A cast arm carries an X-ray source below the end of a large arc. One half of the arm's outer stretch needs a housing, which also shows a ready lamp.

Coordinates start at the arc's centre, with z from the arm's mid-plane:
- The arm's flank is at z = 76. The casting lies between y = −914 and −746, and rises near the arc to (−969, −694).
- Posts on the flank end at z = 96, with M5 threads at (−690, −775) and (−480, −775).
- The arc's inner face is at radius 1,220; the housing ends there.
- At x = −430 it meets the source's own housing, and at z = 0 the opposite half. Each of these must come off alone.
- Lamp: M14 neck, 16 long, 20 mm head, at (−826, −832), seen from the side.
- Knocks, disinfectant, flame-retardant material.

Needed: 150 a year.

This is a shallow half shell about 0.6 m long that carries nothing but itself and a lamp. Thermoformed ABS, 4 mm and flame-retardant, suits it at 150 a year. The mould asks for 3° draft and generous edges; the crown is rounded to 34.

The face lies at z = 100, so it rests on the two posts and leaves 20 mm beside the arm. The lamp's 16 mm neck fits in that space, through a 14.5 mm hole. Part of the face is a panel raised by 3 mm; the lamp sits just beside it on the plain surface.

The outline runs below the arm at y = −936 and widens toward the arc to hold the casting's foot. Trimming ends it 1.5 mm short of the arc's inner face. At the source's housing and at the mid-plane it stays 0.75 back from the joint, so neighbours do not rub and each half lifts off after two M5 screws.

The part in build123d (millimetres):

```python
"""Near arm cover."""

import math
from functools import cache
from typing import NamedTuple
from build123d import *

WALL = 4
DRAFT = 3
TRIM = 14
SEAM = 0.75
ARC_DEEP = 110
ARC_RADIUS = 1275
TUBE_COVER_TOP = -622
ARM_HALF = 76.2
ARM_BACK = -936
ARM_SEAM = -430
TUBE_ARM_SKIN = [(-1000, ARM_BACK, 45), (296, ARM_BACK, 140), (296, TUBE_COVER_TOP, 105), (-150, TUBE_COVER_TOP, 220), (-310, -726, 160), (-715, -722, 160), (-860, -782, 70), (-1002, -640, 45), (-1100, -720, 45)]
TUBE_BULGE = [(-250, -918, 125), (292, -932, 140), (292, -626, 125), (-215, -652, 125)]
ARM_PANEL = [(-812, -931, 44), (-400, -931, 44), (-400, -794, 44), (-812, -794, 44)]
CUT = Mode.SUBTRACT


def polar(radius, angle):
    return radius * math.cos(math.radians(angle)), radius * math.sin(math.radians(angle))


def oblong(x0, x1, y0, y1, radius=0):
    return [(x0, y0, radius), (x1, y0, radius), (x1, y1, radius), (x0, y1, radius)]


def outline(corners, inset=0):
    """The face inside corners (x, y, radius), drawn in all round by inset."""
    if sum(a[0] * b[1] - a[1] * b[0] for a, b in zip(corners, corners[1:] + corners[:1])) < 0:
        corners = corners[::-1]
    spots = [Vector(c[0], c[1]) for c in corners]
    bends, edges = [], []
    for before, at, after, corner in zip(spots[-1:] + spots, spots, spots[1:] + spots[:1], corners):
        u, v = (at - before).normalized(), (after - at).normalized()
        inward = [Vector(-w.Y, w.X) for w in (u, (u + v).normalized(), v)]
        radius = math.copysign(corner[2], u.cross(v).Z) if corner[2:] and corner[2] else inset
        centre = at + inward[1] * (radius / inward[1].dot(inward[0]))
        bends.append([centre - n * (radius - inset) for n in inward])
    for bend, following in zip(bends, bends[1:] + bends[:1]):
        edges += [Edge.make_three_point_arc(*bend)] if (bend[0] - bend[2]).length > 1e-6 else []
        edges += [Edge.make_line(bend[2], following[0])] if (bend[2] - following[0]).length > 1e-6 else []
    face = Face(Wire(edges))
    return face if face.normal_at().Z > 0 else -face


def prism(corners, z0, z1, inset=0):
    return Solid.extrude(Pos(0, 0, z0) * outline(corners, inset), (0, 0, z1 - z0))


def block(x0, x1, y0, y1, z0, z1, radius=0):
    return prism(oblong(x0, x1, y0, y1, radius), z0, z1)


def drum(across, z0, z1, at=(0, 0)):
    return Solid.make_cylinder(across / 2, z1 - z0, Plane((*at, z0)))


def pillow(corners, high, edge, inset=0, draft=DRAFT, lean=None, base=-TRIM):
    """A drafted body with a rounded crown; inset gives the parallel body inside it. lean (x, degrees) tilts the crown, which is high at that x."""
    crown = Plane(Pos(lean[0] if lean else 0, 0, high) * Rot(0, lean[1] if lean else 0, 0)).offset(-inset)
    with BuildPart(mode=Mode.PRIVATE) as body:
        tallest = max(-crown.to_local_coords(Vector(c[0], c[1], base)).Z / crown.z_dir.Z for c in corners)
        loft([Pos(0, 0, base + z) * outline(corners, inset + z * math.tan(math.radians(draft))) for z in (0, tallest)], ruled=True)
        if lean:
            split(bisect_by=crown, keep=Keep.BOTTOM)
        if edge:
            fillet(body.faces().filter_by(crown).sort_by(Axis.Z)[-1].edges(), edge - inset)
    return body.part


def cover(skin, cuts=(), wall=WALL, x=(-2000, 2000), y=(-2000, 2000), rim=SEAM):
    """The shell of a skin, trimmed at its rim and at x and y. cuts: (outline, how deep from the rim)."""
    with BuildPart(mode=Mode.PRIVATE) as shell:
        add(skin(0) & block(*x, *y, rim, 600))
        add(skin(wall), mode=CUT)
        for corners, deep in cuts:
            add(prism(corners, -1, deep), mode=CUT)
    return shell.part


def along_arc(radius, a0, a1):
    """The corners of an outline's run round the origin."""
    return [polar(radius, a0), (*polar(radius / math.cos(math.radians(a1 - a0) / 2), (a0 + a1) / 2), radius), polar(radius, a1)]


def bow(face, radius, a0, a1):
    """A section (x outward, y across) taken round the origin."""
    return Solid.revolve(Rot(0, 0, a0) * Plane.XZ.location * Pos(radius, 0) * face, a1 - a0, Axis.Z)


def turned(corners):
    """A profile (r, z) taken round Z."""
    return bow(outline(corners), 0, 0, 360)


THREAD = {3: (0.5, 2.5, 3.4, 6.5, 5.5, 2.5), 4: (0.7, 3.3, 4.5, 8.2, 7, 3), 5: (0.8, 4.2, 5.5, 10.5, 8.5, 4), 6: (1, 5, 6.6, 11.5, 10, 5), 8: (1.25, 6.8, 9, 15, 13, 6), 10: (1.5, 8.5, 11, 18, 16, 8), 12: (1.75, 10.2, 13.5, 20, 18, 10), 16: (2, 14, 17.5, 26, 24, 14), 20: (2.5, 17.5, 20.5, 33, 30, 17)}
SUNK = {6: (13.44, 4), 8: (17.92, 5), 12: (26.9, 8), 16: (33.6, 10)}  # ISO 10642: head, key
WASHER = {6: (6.4, 12, 13), 8: (8.4, 16, 17.5)}
STUD = 8


def frame(origin, x, z):
    return Plane(origin, x, z).location


def on(face, level, spots):
    """Places on the face that looks that way ("+Z", "-X"), their Z out of it; spots give the other two coordinates."""
    k, sign = "XYZ".index(face[1]), int(face[0] + "1")
    return [frame((*spot[:k], level, *spot[k:]), (k > 0, k == 0, 0), tuple(sign * (i == k) for i in range(3))) for spot in spots]


class Screws(NamedTuple):
    """Screws through a grip. Their places lie in the joint's face, Z toward the heads."""

    d: int
    length: float
    grip: float
    places: list
    kind: str = "Cap screw"
    washers: bool = False

    def at(self, *spots):
        return self._replace(places=[spot * p for spot in spots for p in self.places])

    def seen_from(self, spot):
        return self.at(spot.inverse())

    def tops(self, grip=WALL):
        """The screws that hold a cover or board on these spacers."""
        return Screws(self.d, 6 if self.d == 3 else 10 if grip <= WALL else 12 if grip <= 2 * WALL else 16, grip, [p * Pos(0, 0, self.grip) for p in self.places], "Button screw")

    def threads(self):
        return [thread(self.d, p.position, (p * Pos(0, 0, self.grip - self.length - 2)).position) for p in self.places]


def thread(d, start, end, male=False):
    return {"male": male, "d": d, "pitch": THREAD[d][0] if d in THREAD else 1.5, "from": list(start), "to": list(end)}


def spacers(long, places, d=5):
    return Screws(d, long + STUD, long, places, "Spacer")


def bore(across, places, z0, z1):
    add([p * drum(across, z0, z1) for p in places], mode=CUT, clean=False)


def clear(*sets, sunk=0):
    for s in sets:
        bore(THREAD[s.d][2], s.places, -1, s.grip + 1)
        if sunk:
            bore(WASHER[s.d][2] if s.washers else THREAD[s.d][3], s.places, s.grip, s.grip + sunk)
        if s.kind == "Sunk screw":
            head = SUNK[s.d][0] / 2
            add([p * turned([(0, s.grip - head), (head + 1, s.grip + 1), (0, s.grip + 1)]) for p in s.places], mode=CUT, clean=False)


ARC_INSIDE = ARC_RADIUS - ARC_DEEP / 2
LAMP = 14
LAMP_AT = (-826, -832)
ARM_POSTS = spacers(20, on("+Z", ARM_HALF, [(-690, -775), (-480, -775), (-380, -775), (-250, -885)]))


@cache
def tube_arm_skin(inset):
    return pillow(TUBE_ARM_SKIN, ARM_HALF + 20 + WALL, 34, inset) + pillow(TUBE_BULGE, 150, 108, inset) + pillow(ARM_PANEL, ARM_HALF + 23 + WALL, 34, inset)


THROUGH = 400


def beyond_arc(a0, a1):
    return [*along_arc(ARC_INSIDE - 1.5, a0, a1), polar(1500, a1), polar(1500, a0)], THROUGH


ARM_COVER_CUTS = [beyond_arc(206, 234)]


@cache
def make_near_arm_cover():
    with BuildPart() as piece:
        add(cover(tube_arm_skin, ARM_COVER_CUTS, x=(-2000, ARM_SEAM - SEAM)))
        clear(ARM_POSTS.tops())
        add(drum(LAMP + 0.5, 50, 120, LAMP_AT), mode=CUT)
    return piece.part


result = make_near_arm_cover()
```
